Four legs carry a climbing robot's handle, to which tools are clamped, through the weather cover and down to the floor plate; that makes 240 a year. Heights count from the floor's top face. An M5 screw, 10 mm long, comes up through the 1.5 mm plate; the cover has a 16.3 mm bore round the leg, which must be sealed at 92 mm; the handle's 21 mm thick seat, with a 6.6 mm hole, rests at 125 mm, and a nut with an M6 thread 13 mm deep clamps it from above. On a wall, a 5 kg tool at 1.5 g pushes each leg sideways with 18 N at 135 mm. The upper end must be held against turning while the nut is tightened, and rain runs down it.

The sideways push governs. Where the leg is thinnest, 14 mm above the floor, it gives 18 × 121 / 98 mm³ = 22 MPa, so a 10 mm waist in 6061 is ample. The waist and its tapers take 25 g out of each leg.

Foot and upper part keep the full 16 mm: below for a broad stand on the thin plate, above to fill the cover's bore. A groove 2.7 mm wide and 13.1 mm in diameter holds a 13 × 2 O-ring at 92 mm. The bore leaves it 1.6 mm, a squeeze of a fifth.

The leg is turned from bar at both ends. The shoulder at 125 mm carries the handle, and a 6 mm stud rises 31 mm above it, threaded over its last 14 mm, so 10 mm engage in the nut. An M5 thread, 10 mm deep, takes the floor screw. A 3 mm cross hole, 6 mm below the shoulder, takes a pin to hold the leg. Anodising protects it.

The part in build123d (millimetres):

```python
"""Leg."""

from build123d import *

SIDES = (-1, 1)  # below and above the middle of the O-ring's groove
TAP_DRILL = {2.5: 2.05, 3: 2.5, 4: 3.3, 5: 4.2, 6: 5}
PITCH = {2.5: 0.45, 3: 0.5, 4: 0.7, 5: 0.8, 6: 1}
FLOOR_Z = 24
SHEET = 1.5
FLOOR_TOP = FLOOR_Z + SHEET
ARCH_Z = 171
HANDLE_D = 20
HANDLE_Z = ARCH_Z - HANDLE_D / 2
LEG_D = 16
LEG_WAIST = 10
O_RING, O_RING_Z, O_RING_GROOVE = (13, 2), 117.5, 2.7  # size, height and groove width; the height counts from the wall, 25.5 below the floor's top face, where the leg's own z = 0 lies


def facing(at, way, x_dir=None):
    """A place whose z axis points along way."""
    return Plane(origin=at, z_dir=way, x_dir=x_dir or ((0, 1, 0) if way[0] else (1, 0, 0))).location


UP, DOWN = (0, 0, 1), (0, 0, -1)
FROM_BASE = (Align.CENTER, Align.CENTER, Align.MIN)


def pegs(d, length, starts, way=UP, mode=Mode.ADD):
    """Cylinders that run from each start along way."""
    with Locations(*[facing(at, way) for at in starts]):
        Cylinder(d / 2, length, align=FROM_BASE, mode=mode)


def bores(d, depth, mouths, way=DOWN):
    pegs(d, depth, mouths, way, Mode.SUBTRACT)


def drilled_depth(size, depth):
    return depth + 3 * PITCH[size]


def tapped(size, depth, mouths, way=DOWN):
    """Blind threads, drilled three pitches deeper."""
    bores(size, depth, mouths, way)
    bores(TAP_DRILL[size], drilled_depth(size, depth), mouths, way)


def outline(points, plane=Plane.XY, rounds=()):
    """A closed polygon; rounds gives (corner number, radius)."""
    with BuildSketch(plane) as sketch:
        Polygon(*points, align=None)
        for number, radius in rounds:
            fillet(sketch.vertices().sort_by_distance((*points[number], 0))[0], radius)
    return sketch.sketch


def turned(points, mode=Mode.ADD):
    """The profile (radius, z) revolved about z."""
    revolve(outline(points, Plane.XZ), Axis.Z, mode=mode)


HANDLE_R = HANDLE_D / 2
LEG_SHOULDER = HANDLE_Z - HANDLE_R - 0.5 - FLOOR_TOP
LEG_THREAD = 10
LEG_TOP = LEG_SHOULDER + HANDLE_D + 11
LEG_PROFILE = [(0, 0), (LEG_D / 2 - 0.5, 0), (LEG_D / 2, 0.5), (LEG_D / 2, 4), (LEG_WAIST / 2, 14), (LEG_WAIST / 2, 78), (LEG_D / 2, 88), (LEG_D / 2, LEG_SHOULDER),
               (3, LEG_SHOULDER), (3, LEG_TOP - 0.7), (2.3, LEG_TOP), (0, LEG_TOP)]
TOMMY_D = 3
LEG_TOMMY_Z = LEG_SHOULDER - 6
GROOVE_D, GROOVE_Z = O_RING[0] + 0.1, [O_RING_Z - FLOOR_TOP + s * O_RING_GROOVE / 2 for s in SIDES]

with BuildPart() as leg:
    turned(LEG_PROFILE)
    turned([(r, z) for r, zs in ((GROOVE_D / 2, GROOVE_Z), (LEG_D, GROOVE_Z[::-1])) for z in zs], Mode.SUBTRACT)
    tapped(5, LEG_THREAD, [(0, 0, 0)], UP)
    bores(TOMMY_D, LEG_D, [(-LEG_D / 2, 0, LEG_TOMMY_Z)], (1, 0, 0))

result = leg.part
```
